When a vacuum pump stops, a disc rises and shuts its inlet. Design the seat that it shuts on.

Zero is a ledge in the support, positive upwards. Above it is a 70 mm bore, open up to +10.9, where a pipe flange's centring ring begins. A 1 mm wire screen and screw heads 4 mm high also have to fit under that ring. Below the ledge is a 52 mm bore, whose mouth has a lead-in 0.7 mm wide and 1.2 mm deep. The ledge has three M4 threads on a 60 mm circle, 9 deep.

The disc carries a rubber facing, 42 outside, 28 inside and 1.5 thick. Its spring gives 28 N with the facing at −7, and it drops 10 mm to open. Shut, it must hold vacuum above against air below; no air may pass round the seat either. Open, it should leave the gas a way of at least 900 mm².

Clean vacuum service, no paint or plating. Quantity: 1,000 a year.

Only 28 N closes the valve at first, so the rubber should meet a narrow edge. I make the lip 1 mm wide, from 36 to 38 mm diameter: 116 mm², or 0.24 N/mm² from the spring alone. Once there is air below and vacuum above, some 100 N more presses it shut. The lip lies well inside the facing's 28 to 42 mm.

The 36 mm bore has 1,018 mm². A 10 mm lift opens about 1,100 mm² under the lip, so both are above the 900 mm² asked for.

The seat is turned from 6061 bar and left bare for clean vacuum. A spigot of 51.9 mm drops 7 mm into the lower bore. Its groove takes a 2 mm O-ring, squeezed by about a quarter, which stops air before it can reach the screw holes. The collar is 69.4 mm across and 4 mm thick. With screen and screw heads the stack reaches +9, below the centring ring.

The part in OpenSCAD (millimetres):

```openscad
// Valve seat. z = 0 is the lip; the ledge, zero in the brief, is at z = 7.

$fn = 96;

ISO_RECESS = 70;
SEAT_T = 11;
SEAT_SPIGOT = 7;
SEAT_BORE = 36;
SEAT_PCD = 60;
CHAMBER_D = 52;
eps = 0.01;

SEAT_R = ISO_RECESS / 2 - 0.3;
SEAT_SPIGOT_R = CHAMBER_D / 2 - 0.05;
LIP_R = SEAT_BORE / 2 + 1;
SEAT_OUTSIDE = [
    [LIP_R, 0], [LIP_R + 1, 1], [SEAT_SPIGOT_R, 1],
    [SEAT_SPIGOT_R, SEAT_SPIGOT], [SEAT_R, SEAT_SPIGOT], [SEAT_R, SEAT_T]
];
SEAT_GROOVE = [CHAMBER_D - 3, 2.8, 5.6];  // the ring lies between the pump and the screw holes
SCREW_HOLE_D = 4.5;

module bolt_circle(d, count, start = 45) {
    for (k = [0 : count - 1])
        rotate([0, 0, start + 360 * k / count])
            translate([d / 2, 0, 0])
                children();
}

// A closed [radius, z] profile, revolved.
module turned(profile) {
    rotate_extrude()
        polygon(profile);
}

module make_ring(bore, outside, length) {
    difference() {
        cylinder(d = outside, h = length);
        translate([0, 0, -eps])
            cylinder(d = bore, h = length + 2 * eps);
    }
}

module groove(root, start, stop) {
    translate([0, 0, start])
        make_ring(root, root + 20, stop - start);
}

module seat() {
    difference() {
        turned(concat([[SEAT_BORE / 2, 0]], SEAT_OUTSIDE, [[SEAT_BORE / 2, SEAT_T]]));
        groove(SEAT_GROOVE[0], SEAT_GROOVE[1], SEAT_GROOVE[2]);

        // screw holes
        bolt_circle(SEAT_PCD, 3, 90)
            translate([0, 0, -1])
                cylinder(d = SCREW_HOLE_D, h = SEAT_T + 2);
    }
}

seat();
```
